Design the wheel that takes the motor's drive in a small servo gearbox, 200,000 a year, running in grease at about 3,000 rpm in both directions. It is driven by a 10-tooth pinion, module 0.3, 20 degrees, profile shift +0.4, whose axis is 8.7 mm away; the reduction is 4.8:1. Heights are taken from the bush flange that the wheel rests on: the pinion's teeth run from -0.1 to 1.4 mm, the housing lies at -0.8 mm, its boss round the bush at -0.3 mm, and another gear passes over at 1.6 mm. A brass pinion with a 3.04 mm stub, 1 mm long, is pressed in from above and has to take the torque on. At stall the motor gives 8.4 mN m. The axes stand in a plastic housing, where the motor's seat has a position tolerance of 0.11 mm to the wheel's axis and leaves the motor's boss up to 0.0375 mm of play a side. The pinion's teeth are cut 0.015 mm thin. The mesh must not bind.

The tooth load is only 8.4 / 1.5 = 5.6 N. On a 1 mm face that bends the teeth with about 62 MPa, so brass is enough, and a flat wheel can be blanked from C260 strip, reamed and hobbed.

The ratio gives 48 teeth. Their profile shift is -0.4, opposite to the pinion's, which keeps the centre distance at 8.7 mm and makes the wheel 14.8 mm across. At 1 mm thick it lies wholly within the pinion's length and stays 0.6 mm below the gear above.

Each tooth is cut 0.045 mm thin, to let the mesh turn when the moulded centres come out close. For the same reason the bore has a position tolerance of 0.05 mm to the rim. With the pinion's 0.015 mm, the flanks let the axes come (0.045 + 0.015) / (2 x tan 20) = 0.082 mm closer, but the pinion's tips meet the bottom of the wheel's tooth gaps after 8.7 - 6.705 - 1.92 = 0.075 mm. The motor's seat and the bore can take 0.055 + 0.025 = 0.080 mm, which is too much: the bore's tolerance must come down to 0.03 mm, for 0.055 + 0.015 = 0.070 mm. The motor's play can add 0.0375 mm, and then the teeth bind all the same, so the motor must also be pushed away from the wheel while its screws are tightened.

The bore is 3 mm, 0.04 mm tight on the stub, with a 0.2 mm chamfer on the side where the stub enters. The fit must hold 8.4 x 4.8 x 0.9 = 36 mN m, which is to be tested.

The part in build123d (millimetres):

```python
"""First wheel."""

from math import acos, cos, pi, radians, sin, tan
from build123d import *

lead_in = 0.3
pressure_angle = 20
wide_backlash = 0.045  # one hobbed gear of each mesh is cut thinner, to run free on the centres of a moulded case
wheel_1_teeth = (0.3, 48, -0.4, wide_backlash)


def tip_d(teeth):
    module, count, shift, _ = teeth
    return module * (count + 2 + 2 * shift)


stub_1_d = 3
wheel_chamfer = 0.2
wheel_1_t = 1


def level(z):
    return Plane.XY.offset(z)


def polar(radius, angle):
    return (radius * cos(angle), radius * sin(angle))


def tooth_outline(teeth, z=0):
    """Involute spur teeth, the first on +X."""
    module, count, shift, thinning = teeth
    pressure = radians(pressure_angle)
    pitch_r = module * count / 2
    base_r, tip_r, root_r = pitch_r * cos(pressure), tip_d(teeth) / 2, pitch_r + module * (shift - 1.25)
    thickness = module * (pi / 2 + 2 * shift * tan(pressure)) - thinning

    def half_angle(r):
        roll = acos(min(base_r / r, 1))
        return thickness / (2 * pitch_r) + tan(pressure) - pressure - tan(roll) + roll

    start_r = base_r if base_r > root_r + 0.1 else root_r
    flank = [(r, half_angle(r)) for r in (start_r, (start_r + tip_r) / 2, tip_r)]
    foot, land, step = flank[0][1], flank[-1][1], 2 * pi / count
    with BuildLine() as tooth:
        ThreePointArc(*[polar(r, -a) for r, a in flank])
        ThreePointArc(polar(tip_r, -land), (tip_r, 0), polar(tip_r, land))
        ThreePointArc(*[polar(r, a) for r, a in reversed(flank)])
        ThreePointArc(polar(root_r, foot), polar(root_r, step / 2), polar(root_r, step - foot))
        if start_r > root_r:
            Line(polar(start_r, foot), polar(root_r, foot))
            Line(polar(root_r, step - foot), polar(start_r, step - foot))
    with BuildSketch(level(z)) as outline:
        make_face([edge.rotate(Axis.Z, 360 * k / count) for k in range(count) for edge in tooth.edges()])
    return outline.sketch


def turned(points):
    """A half section of (radius, height) points, to revolve about Z."""
    with BuildSketch(Plane.XZ) as section:
        with BuildLine():
            Polyline(*points, close=True)
        make_face()
    return section.sketch


def seat_section(d, mouth_z, end_z, mouth=lead_in):
    """Half section of a bore with a lead-in at its mouth."""
    inward = mouth if end_z > mouth_z else -mouth
    return turned([(0, mouth_z), (d / 2 + mouth, mouth_z), (d / 2, mouth_z + inward), (d / 2, end_z), (0, end_z)])


teeth = wheel_1_teeth
thickness = wheel_1_t
bore = stub_1_d

with BuildPart() as wheel:
    extrude(tooth_outline(teeth), thickness)
    revolve(seat_section(bore, thickness, 0, wheel_chamfer), mode=Mode.SUBTRACT)

result = wheel.part
```
